This is the self-closing lid of an industrial panel socket. It covers the opening and, when a plug is in, holds it by its lug. Heights z run from the panel face, y up from the plug axis.

It hangs on a 4 mm pin at y = 45.3, z = 46, between cheeks 24 mm apart. The barrel's mouth is at z = 56.5, 65.1 mm wide, with a keyway down to y = -38.7. Inside stands an insert 51.8 mm across, its face at z = 54.5. A rubber lip seal with a root 2.15 mm wide must be gripped above the mouth.

The return spring is 9.4 mm across and 19.4 mm long on the pin; its leg pushes up, 4.7 mm above the pin's axis and up to 8.4 mm behind it. At 110° open a housing wall 13.4 mm wide stops the lid.

With the lid about 85° open, the 8 mm lug lies 74 mm from the pin and pulls outward with 150 N. Hands lift it; splashes, glow wire 650 °C. Yearly need: 200,000.

A closing cover, a hinge and a hook in one piece call for injection moulding. Plain PA6 is tough and the part holds no live metal.

The top is 2.6 mm thick. Below it a 2.1 mm rim falls over the insert with 0.3 mm of play and centres the lid. Outside the rim, a 1.85 mm groove grips the seal's root by 0.15 mm on each wall. The skirt lands at the keyway and rises 0.3° toward the hinge, so it cannot prop there.

The hook is 4.9 × 3.7 mm, ends at z = 44 and has a wing on each side. Four ribs, 1.6 mm wide, lead its pull across the top to the hinge arm. Under 150 N the hook will tilt noticeably in damp PA6; this needs a test.

The arm is 23.4 mm wide with a 4.2 mm bore. One of its two tails takes the spring's leg, and a heel behind the thumb tab meets the stop. A sloping lip at the bottom gives a finger its hold.

The part in CadQuery (millimetres):

```python
"""Lid."""

from math import radians, tan
import cadquery as cq

DRAFT, CORE_DRAFT = 0.5, 0.6
SLOPE = tan(radians(DRAFT))
LEAN = 0.1  # the draft of a short wall
WALL, EDGE, PLAY = 2.2, 0.6, 0.3
MOUTH, BORE_R = 56.5, 32.55
FACE, INSERT_R = 54.5, 25.9
KEYWAY_W, KEYWAY_BOTTOM = 7.4, -38.7
SEAM = 46
KEY_Y = -34.6
KEY_R = 6.4
HINGE_Z, HINGE_Y, KNUCKLE_R = SEAM, 45.3, 5
PIN_D = 4
PIN_PLAY = 0.2
WIRE = 1.2
COIL_R = 4.1
LID_LEG = 8.4
COIL_OUT = COIL_R + WIRE / 2
LEG_ROOF = HINGE_Y + COIL_OUT
LID_TOP, LID_R, LID_FLAT_R = 63, 35.5, 34.8
SKIRT_RISE = 0.3  # degrees that the skirt's edge stands off the mouth toward the hinge
LIP_R, LIP_Y, LIP_ANGLE, LIP_T = 25, -16.2, 24, 1.3
ARM_W, ARM_IN, ARM_ROOT = 23.4, 19.6, 32
TAB_W, TAB_BACK, TAB_ROOT, TAB_TOP, TAB_T = 18.5, 49.6, 47.5, 53.8, 1.7
ARM_TOP = [(HINGE_Z, HINGE_Y + KNUCKLE_R), (50.3, 50), (LID_TOP, 34.8)]
ARM_UNDER = [(HINGE_Z, HINGE_Y - KNUCKLE_R), (TAB_BACK, 40.1), (49.8, 38.5), (56.7, 35.4), (57, ARM_ROOT)]
HEEL_W, HEEL_T = 15, 1.8  # the heel backs the tab and meets the open stop
ROOF_W, ROOF_T, ROOF_END = 21.4, 1.6, 45  # over the spring
WEB_T, WEB_PITCH = 1.9, 4.1  # stiffen the arm
RIB_W, RIB_R, RIB_PITCH = 15, 0.45, 1.3
HOOK_W, HOOK_T, HOOK_Y, HOOK_TIP = 4.9, 3.7, -28.7, 44
WING_W, WING_TIP = 14, 50  # brace the hook
LID_T, RIM_R, RIM_END, RIM_LEAD = 2.6, 28.3, 52.5, 0.8  # the rim falls over the insert and centres the shut lid
BEAM_T, BEAM_PITCH = 1.6, 4.8  # four ribs lead the plug's pull from the hook to the arm
CEILING = LID_TOP - LID_T
SEAL_ROOT = -2.25
SKIRT = 1.55
SEAL_CORNER = 2.5
SEAL_GRIP = 0.15
SEAL_ROOM, SEAL_SEAT = 58.3, 59.6


def turned(*corners):
    """A solid of revolution about z from corners (radius, z)."""
    return cq.Workplane("XZ").polyline(corners).close().revolve(360, (0, 0, 0), (0, 1, 0))


def lip_drop(radius):
    return (radius - LID_FLAT_R) * tan(radians(LIP_ANGLE))


def crown(middle, edge, reach=LIP_R - LIP_Y + 1):
    """All that lies under the lid's top, lowered by middle at the flat and by edge at the lip."""
    return turned((0, 0), (reach, 0), (reach, LID_TOP - edge - lip_drop(reach)), (LID_FLAT_R, LID_TOP - middle), (0, LID_TOP - middle))


def side_outline(*points):
    """A closed outline seen from the side, from points (z, y)."""
    return cq.Workplane("ZY").polyline(points).close()


def drafted_slab(outline, width, z, slope):
    """A side outline drawn out to width at height z, and wider by slope toward the front."""
    top = 2 * LID_TOP
    low, high = width / 2 - slope * z, width / 2 + slope * (top - z)
    wedge = (
        cq.Workplane("XZ")
        .polyline([(-low, 0), (low, 0), (high, top), (-high, top)])
        .close()
        .extrude(2 * TAB_TOP, both=True)
    )
    return outline.extrude(width, both=True).intersect(wedge)


def hinge_arm():
    """Two knuckles with tails for the spring's leg, and the webbed wall that roofs the spring and carries the ribbed thumb tab."""
    tail, roof_top, coil_front = HINGE_Z - LID_LEG - LEAN, LEG_ROOF + ROOF_T, HINGE_Z + COIL_OUT + PLAY
    side = side_outline((LID_TOP, ARM_ROOT), *ARM_TOP[::-1], (HINGE_Z, roof_top), (tail, roof_top - LEAN), (tail, HINGE_Y), *ARM_UNDER)
    knuckle = cq.Workplane("ZY").center(HINGE_Z, HINGE_Y).circle(KNUCKLE_R)
    spring_room = side_outline((0, 0), (SEAL_ROOM, 0), (SEAL_ROOM, LID_R + PLAY), (TAB_BACK - 0.9, LEG_ROOF), (0, LEG_ROOF))
    between_tails = cq.Workplane("ZY").rect(ROOF_END, TAB_TOP, centered=False)

    arm = (
        drafted_slab(side, ARM_W, HINGE_Z, SLOPE)
        .union(drafted_slab(knuckle, ARM_W, HINGE_Z, SLOPE))
        .intersect(crown(LEAN, LEAN, reach=2 * LID_R))
    )
    arm = (
        arm.edges()
        .filter(
            lambda e: abs(e.Center().x) > ARM_IN / 2
            and e.Center().y > ARM_ROOT + LEAN
            and e.Center().z > TAB_BACK
            and e.Center().z + e.Center().y > 96
        )
        .fillet(EDGE)
    )
    roof = side_outline((HINGE_Z, LEG_ROOF - 1), (TAB_BACK, LEG_ROOF - 1), (TAB_BACK, roof_top + LEAN), (HINGE_Z, roof_top))
    arm = (
        arm.union(roof.extrude(ROOF_W / 2, both=True))
        .cut(drafted_slab(spring_room, ARM_IN, TAB_BACK, -SLOPE))
        .cut(drafted_slab(between_tails, HEEL_W, ROOF_END, -SLOPE))
    )

    pin_r = (PIN_D + PIN_PLAY) / 2
    pin_hole = (
        turned((0, -ARM_W / 2), (pin_r, -ARM_W / 2), (pin_r, -PLAY), (pin_r + 2 * PLAY, PLAY), (0, PLAY))
        .rotate((0, 0, 0), (0, 1, 0), 90)
        .translate((ARM_W / 2, HINGE_Y, HINGE_Z))
    )
    arm = arm.cut(pin_hole).cut(pin_hole.mirror("YZ"))

    web = drafted_slab(
        side_outline((coil_front, TAB_ROOT), (coil_front, ARM_UNDER[2][1] + PLAY), *ARM_UNDER[3:], (SEAL_SEAT, ARM_ROOT), (SEAL_SEAT, LID_R + PLAY)),
        WEB_T, TAB_BACK, SLOPE,
    )
    for i in range(4):
        arm = arm.union(web.translate(((i - 1.5) * WEB_PITCH, 0, 0)))

    tab = (
        cq.Workplane("XY", origin=(0, TAB_ROOT + 1, TAB_BACK))
        .box(TAB_W, TAB_TOP - TAB_ROOT - 1, TAB_T, centered=(True, False, False))
        .faces(">Z")
        .edges("not <Y")
        .fillet(EDGE)
    )
    heel = cq.Workplane("XY", origin=(0, roof_top - PLAY, TAB_BACK - HEEL_T)).box(
        HEEL_W, TAB_TOP - roof_top + PLAY, HEEL_T, centered=(True, False, False)
    )
    arm = arm.union(tab).union(heel)

    rib_profile = (
        cq.Sketch()
        .polygon([(0, -RIB_W / 2), (RIB_R, -RIB_W / 2), (RIB_R, RIB_W / 2), (0, RIB_W / 2), (0, -RIB_W / 2)])
        .vertices(">X")
        .fillet(PLAY)
    )
    rib = (
        cq.Workplane("XZ")
        .placeSketch(rib_profile)
        .revolve(360, (0, 0, 0), (0, 1, 0))
        .rotate((0, 0, 0), (0, 1, 0), 90)
    )
    for i in range(3):
        arm = arm.union(rib.translate((0, TAB_TOP - EDGE - 0.5 - i * RIB_PITCH, TAB_BACK + TAB_T)))
    return arm


def opening(grow, z, top):
    """The barrel's opening with its keyway, larger all round by grow, from z up to top."""
    keyway = (
        cq.Workplane("XY", origin=(0, KEYWAY_BOTTOM - grow + BORE_R / 2, z))
        .slot2D(BORE_R, KEYWAY_W + 2 * grow, 90)
        .extrude(top - z)
    )
    return (
        cq.Workplane("XY", origin=(0, 0, z))
        .circle(BORE_R + grow)
        .extrude(top - z)
        .union(keyway)
        .edges("|Z")
        .filter(lambda e: KEYWAY_BOTTOM + KEYWAY_W / 2 + LEAN < e.Center().y < -1)
        .fillet(SEAL_CORNER - grow)
    )


def hook():
    """It falls behind the plug's lug."""
    return (
        cq.Workplane("XY", origin=(0, HOOK_Y, CEILING))
        .placeSketch(cq.Sketch().rect(HOOK_W, HOOK_T).vertices().fillet(EDGE))
        .extrude(HOOK_TIP - CEILING, taper=CORE_DRAFT)
    )


# Flat top, which slopes off into the lifting lip
lid = (
    cq.Workplane("XY", origin=(0, 0, MOUTH))
    .circle(LID_R)
    .extrude(LID_TOP)
    .union(cq.Workplane("XY", origin=(0, LIP_Y, MOUTH)).circle(LIP_R).extrude(LID_TOP))
    .intersect(crown(0, 0))
    .cut(crown(WALL, LIP_T))
)
lid = (
    lid.faces("%CONE")
    .faces(">Z")
    .edges("not %LINE")
    .filter(lambda e: e.Center().z < LID_TOP - LEAN)
    .fillet(0.5)
)

# Skirt, with a cap over the keyway that lands on the barrel's mouth
lid = lid.union(turned((0, MOUTH), (LID_R - 0.4, MOUTH), (LID_R - LEAN / 2, LID_TOP - 1.5), (0, LID_TOP - 1.5)))
key_cap = turned((0, MOUTH), (KEY_R, MOUTH), (KEY_R + LEAN, LID_TOP), (0, LID_TOP)).translate((0, KEY_Y, 0))
lid = lid.union(key_cap.intersect(crown(1, 1)))
rise = tan(radians(SKIRT_RISE))
front, back = -2 * LID_R, 2 * LID_R
under_skirt = (
    cq.Workplane("YZ")
    .polyline([
        (front, 0),
        (back, 0),
        (back, MOUTH + (back - KEY_Y + KEY_R) * rise),
        (front, MOUTH + (front - KEY_Y + KEY_R) * rise),
    ])
    .close()
    .extrude(2 * LID_R, both=True)
)
lid = lid.cut(under_skirt).union(hinge_arm())

# Room for the seal's lip, and the groove that grips its root
lid = lid.cut(opening(SKIRT, MOUTH, SEAL_ROOM))
lid = lid.cut(opening(SEAL_ROOT - SEAL_GRIP, SEAL_ROOM, SEAL_SEAT))

# Rim, which runs down into the hook's wings, and the ribs inside it
rim_in = INSERT_R + PLAY
wings = (
    cq.Workplane("XZ")
    .polyline([(-WING_W / 2, RIM_END), (-HOOK_W / 2 + EDGE, WING_TIP), (HOOK_W / 2 - EDGE, WING_TIP), (WING_W / 2, RIM_END)])
    .close()
    .extrude(LID_R)
    .intersect(turned((0, WING_TIP), (RIM_R - 2 * LEAN, WING_TIP), (RIM_R - LEAN, RIM_END), (0, RIM_END)))
)
lid = lid.union(turned((0, RIM_END), (RIM_R - LEAN, RIM_END), (RIM_R, SEAL_SEAT), (0, SEAL_SEAT))).union(wings)
beams = (
    cq.Workplane("XY", origin=(0, 0, CEILING))
    .rarray(BEAM_PITCH, 1, 4, 1)
    .rect(BEAM_T, 2 * RIM_R)
    .extrude(FACE + PLAY - CEILING, taper=CORE_DRAFT)
)
inside = turned(
    (0, WING_TIP),
    (rim_in + RIM_LEAD + LEAN, WING_TIP),
    (rim_in + RIM_LEAD, RIM_END),
    (rim_in, FACE - RIM_LEAD),
    (rim_in - LEAN, CEILING),
    (0, CEILING),
).cut(beams)
lid = lid.cut(inside).union(hook())

result = lid
```
